Keep rinse water and dust out of the joint between a drone's tail tray and its cover. One piece is needed for each side, 800 a year.

The tray's rim is level and 3 mm wide. Over the front 67 mm a side beam takes its place, level with it but with its outer edge rounded to 3 mm. Seen from above, its outer edge runs 155 mm from the centreline, turns a 47 mm radius corner and crosses the tail 316 mm behind the aircraft's centre. The seal starts at the battery deck's rear edge, 172 mm behind the centre, and stops 43 mm from the centreline, where the lamp housing's own foam takes over.

The cover's skirt hangs outside the rim with a gap of 1.4 mm. For most of the way it reaches well below the rim, but over the front 25 mm its lower edge is 3.5 mm above it. Screws elsewhere hold the cover, which comes off for service. There is no groove on either part.

With no groove to hold a cord, I use a flat strip of self-adhesive closed-cell foam that sticks to the rim. It doesn't soak up water and stays on the tray when the cover is lifted.

The skirt closes from the side, so the strip has to seal on its edge. On the tray it is 5.8 mm wide: 3 mm on the rim and 2.8 mm overhanging. The gap is 1.4 mm, so the skirt squeezes it by 1.4 mm, about a quarter of its width.

The thickness comes from the front end, where the skirt stops 3.5 mm above the rim. At 5 mm thick, the strip still has 1.5 mm of height against the skirt there. There and along the rest of the beam's 67 mm, a 5.8 mm strip would have only the beam's rounded edge under it. The rounding starts 152 mm from the centreline, just where that strip's inner edge would lie, so the adhesive would have no flat to stick to. I therefore widen the strip inward by 3 mm along the beam, to 149 mm from the centreline, which gives it the same 3 mm seat as on the rim. It is 8.8 mm wide there, so the skirt's 1.4 mm squeezes it more lightly, by about a sixth of its width. The front end is still the seal's weakest stretch and is to be tested with water.

A steel-rule die cuts the whole curve in one piece, so there is no joint at the corner. The other side needs the same outline turned over.

The part in CadQuery (millimetres):

```python
"""Tail gasket. Lies on the tray's rim, and the cover's skirt presses on its edge."""

import cadquery as cq

BODY_Y = 155
TRAY_WALL = 3
TAIL_PLAN = [(-316, BODY_Y, 47), (-65, BODY_Y, 10)]
TAIL_GASKET_T = 5
TAIL_GASKET_LIP = 2.8
BEAM_R = 3
BEAM_SEAT = (67, 3)  # length and width of the strip's seat on the beam's flat top
BEZEL_W = 80
BEZEL_TAPE = (5, 3)
CRADLE_DECK_X = (-172, -62)

(length, width), front, edge = BEAM_SEAT, CRADLE_DECK_X[0], BODY_Y - BEAM_R
side = BEZEL_W / 2 + BEZEL_TAPE[1]


def grown(by):
    """The tail's rounded corner, grown by the given amount and ending at the deck and the bezel."""
    x, y, radius = TAIL_PLAN[0]
    return (
        cq.Workplane("XY", origin=(x - by, side, 0))
        .box(front - x + by, y + by - side, TAIL_GASKET_T, centered=False)
        .edges("|Z and <X and >Y")
        .fillet(radius + by)
    )


gasket = grown(TAIL_GASKET_LIP).cut(grown(-TRAY_WALL))

# along the beam the strip reaches further in, past the rounded edge
seat = (
    cq.Workplane("XY", origin=(front - length, edge - width, 0))
    .box(length, width + 1, TAIL_GASKET_T, centered=False)
)

result = gasket.union(seat)
```
